In the pump's first stage one part has two jobs: it tightens the impeller on the shaft, and it carries the rotating half of the lowest shaft bearing. Please design it.

Heights count upward from the mouth of the impeller's hub. The hub has an M48 × 1.5 outside thread over the 12 mm below its mouth. A split cone, 41.2 mm across, stands 2 mm out of the hub and must be pressed in with 14 kN. The plain shaft through it all is 32 mm.

The bearing's inner half is a tungsten carbide sleeve, 38 mm bore, 45 mm outside and 20 mm long. It must sit between heights 31 and 51 mm, inside a fixed ring of 45.1 mm bore. Just below it, from 28 to 31 mm, the fixed holder leaves a hole of 48 mm. The next hub begins at 89 mm.

The part turns at 2975 rpm in chlorinated water to 80 °C. Yearly need: 1,500.

The sleeve sits well above the hub, so the nut grows a neck that carries it there. The part is investment cast in 316 with its hexagon, which then needs no milling. Thread, bore and sleeve seat are turned.

The hexagon is 60 mm across flats and 18 mm high. Inside are 10 mm of thread and a 5 mm lip that drives the cone. Round the neck the lip's shear is 14,000 / (π × 42 × 5) = 21 MPa.

The neck is 42 mm in diameter, so it passes the holder's hole with 3 mm all round. Its shoulder at height 31 mm sets the sleeve's place. Lip and neck share one bore, 49 mm long, with 0.04 mm radial clearance on the shaft. This length keeps the sleeve from tilting.

The sleeve is pressed on with only 0.02 mm of interference. A thin rim is therefore rolled out 1 mm over its upper end, so that it can't creep off.

The part in build123d (millimetres):

```python
"""Bearing nut. The first stage's nut carries the carbide sleeve.
z = 0 is the nut's lower face, 11 mm below the hub's mouth. HUB_Z, NUT_Z, GUIDE_Z and BUSH_Z count from the stage's foot, 84 mm below the mouth."""

import math
from build123d import *

PRESS = 0.02
SHAFT_R = 16
HUB_Z = 51
HUB_H = 33
HUB_THREAD = 48
CONE_PROUD = 2
NUT_FLATS, NUT_H, NUT_LIP, NUT_RELIEF = 60, 18, 13, 3
NUT_Z = HUB_Z + HUB_H + CONE_PROUD - NUT_LIP
GUIDE_Z = 116
HOLDER_FLANGE = (33, 4)
HOLDER_FLOOR = 3
ROLLED_RIM = (1, 2)
BUSH_H = 20
BUSH_Z = GUIDE_Z - HOLDER_FLANGE[1] + HOLDER_FLOOR
BEARING_SLEEVE = (19, 22.5)
CUT = Mode.SUBTRACT


def rounded(points):
    """For each corner of a closed line its point, or the start, middle and end of its arc."""
    spots, result = [Vector(*point[:2]) for point in points], []
    for k, (spot, (_, _, *radius)) in enumerate(zip(spots, points)):
        if not any(radius):
            result.append([spot])
            continue
        back, ahead = ((spots[(k + step) % len(spots)] - spot).normalized() for step in (-1, 1))
        half = math.radians(back.get_angle(ahead)) / 2
        reach, bow = radius[0] / math.tan(half), radius[0] / math.sin(half) - radius[0]
        result.append([spot + back * reach, spot + (back + ahead).normalized() * bow, spot + ahead * reach])
    return result


def outline(*points, on=Plane.XZ):
    bends = rounded(points)
    with BuildSketch(on) as sketch:
        make_face([*[Edge.make_three_point_arc(*bend) for bend in bends if bend[1:]],
                   *[Edge.make_line(a[-1], b[0]) for a, b in zip(bends, [*bends[1:], bends[0]]) if (a[-1] - b[0]).length > 1e-6]])
    return sketch.sketch


def turned(*points):
    with BuildPart() as body:
        revolve(outline(*points), Axis.Z)
    return body.part


def hexagon(flats, height, z=0):
    with BuildPart() as body:
        with BuildSketch(Plane.XY.offset(z)):
            RegularPolygon(flats / 2, 6, major_radius=False)
        extrude(amount=height)
    return body.part


def nut_bore(height):
    thread, relief, bore = HUB_THREAD / 2, NUT_LIP - NUT_RELIEF, SHAFT_R + 0.04
    return turned((0, 0), (thread, 0), (thread, relief), (thread + 0.3, relief), (thread + 0.3, NUT_LIP), (bore, NUT_LIP), (bore, height), (0, height))


def make_cone_nut():
    """Its lip drives the split cone into the hub."""
    flat, corner = NUT_FLATS / 2 - 1, NUT_FLATS / 2 + 4
    with BuildPart() as nut:
        add(turned((0, 0), (flat, 0), (corner, 3), (corner + 1, 4), (corner + 1, NUT_H - 4), (corner, NUT_H - 3), (flat, NUT_H), (0, NUT_H)))
        add(hexagon(NUT_FLATS, NUT_H), mode=Mode.INTERSECT)
        add(nut_bore(NUT_H), mode=CUT)
    return nut.part


rolled = True

seat, shoulder, (lip, high) = BEARING_SLEEVE[0] + PRESS / 2, BUSH_Z - NUT_Z, ROLLED_RIM
top, lean = shoulder + BUSH_H, lip * rolled
with BuildPart() as nut:
    add(make_cone_nut())
    add(turned((0, NUT_H), (seat + 2, NUT_H), (seat + 2, shoulder), (seat, shoulder), (seat, top), (seat + lean, top + high - 0.8),
               (seat + lean - 0.3, top + high), (seat + lean - lip, top + high), (seat - lip, top), (0, top)))
    add(nut_bore(top), mode=CUT)

result = nut.part
```
